Background: the plate across each end of a driverless carrier's welded frame, just behind the outer skirt. x from the vehicle's middle, heights above ground, in mm.
- It stands on a floor at 49.8 and may reach 374. The two main beams end against it at |x| 420 to 433.
- From |x| 230 outward a laser plane at height 175 needs 20 free above and below. Below it, connectors at heights 95 and 130 must be reachable.
- Behind the middle stand an antenna and a socket, both to be reached by hand; radio waves must pass.
- A cover plate over them takes eight M6 screws, at (±52, ±91) and (±91, ±52) from height 223.
- The skirt hangs on M8 screws at (±200, 218).
- Two M16 towing eyes at (±88, 135), 4 kN on either.
- Two per vehicle, 60 a year.

Towing sets the least thickness, by bending. 4 kN pulls 85 mm above the floor, which makes 340 N m; spread at 45 degrees over a strip 170 mm wide, it bends a 9.53 mm plate at about 130 MPa, and S355 yields at 355. The same pull on an M16 thread 9.5 mm deep shears it at under 20 MPa, so the eyes screw straight into a 9.53 mm S355 plate without welded bosses. The M8 and M6 threads gain from the same depth.

The plate is 865 mm wide, to the main beams' outer faces, and fills the full height. It is laser-cut.

One opening on each side serves two needs: from 80 to 200 mm high and from |x| 228 to the edge, it frees the laser plane and gives access to the connectors below it. A round hole of 150 mm in the middle lets a hand in and the antenna's waves out. It stays clear of the cover plate's screws and of the towing threads.

The model, in build123d:

```python
"""End web, drawn flat: x from the vehicle's middle, y the height above ground, z through the plate."""

from functools import cache
from build123d import *

T3 = 3.04
T5 = 4.76
T8 = 7.94
T10 = 9.53
T13 = 12.7
CORNERS = [(-1, -1), (1, -1), (1, 1), (-1, 1)]
SIDES = (-1, 1)
HEIGHT = 385
SLOT_X = 228
BLANK_Z = 223
BLANK_SCREW = (52, 91)
SKIRT_BOLT = (200, 218)
TOW_AT = (88, 135)  # M16 for two towing eyes, behind the cover plate
COVER_Z = HEIGHT - T3
FLOOR_Z = 45
FLOOR_TOP = FLOOR_Z + T5
BEAM_X = 420
WELL_X = BEAM_X + T13
TOP_Z = COVER_Z - T8
END_GAP_Z = (80, 200)
END_HAND_HOLE = 150


def quartered(*points):
    """Each point and its images in the other three quadrants."""
    return list(dict.fromkeys((sx * x, sy * y) for x, y in points for sx, sy in CORNERS))


BLANK_HOLES = quartered(BLANK_SCREW, BLANK_SCREW[::-1])


def holes(points, d):
    with Locations(*points):
        Circle(d / 2, mode=Mode.SUBTRACT)


def span(x0, y0, x1, y1, r=0, mode=Mode.ADD):
    """A rectangle between two corners."""
    with Locations(((x0 + x1) / 2, (y0 + y1) / 2)):
        if r:
            RectangleRounded(abs(x1 - x0), abs(y1 - y0), r, mode=mode)
        else:
            Rectangle(abs(x1 - x0), abs(y1 - y0), mode=mode)


@cache
def make_end_web():
    with BuildPart() as web:
        with BuildSketch():
            span(-WELL_X, FLOOR_TOP, WELL_X, TOP_Z)
            for s in SIDES:
                span(s * SLOT_X, END_GAP_Z[0], s * (WELL_X + 20), END_GAP_Z[1], 8, Mode.SUBTRACT)
                holes([(s * SKIRT_BOLT[0], SKIRT_BOLT[1])], 8)
                holes([(s * TOW_AT[0], TOW_AT[1])], 16)
            holes([(0, BLANK_Z)], END_HAND_HOLE)
            holes([(x, BLANK_Z + z) for x, z in BLANK_HOLES], 6)
        extrude(amount=T10)
    return web.part


result = make_end_web()
```
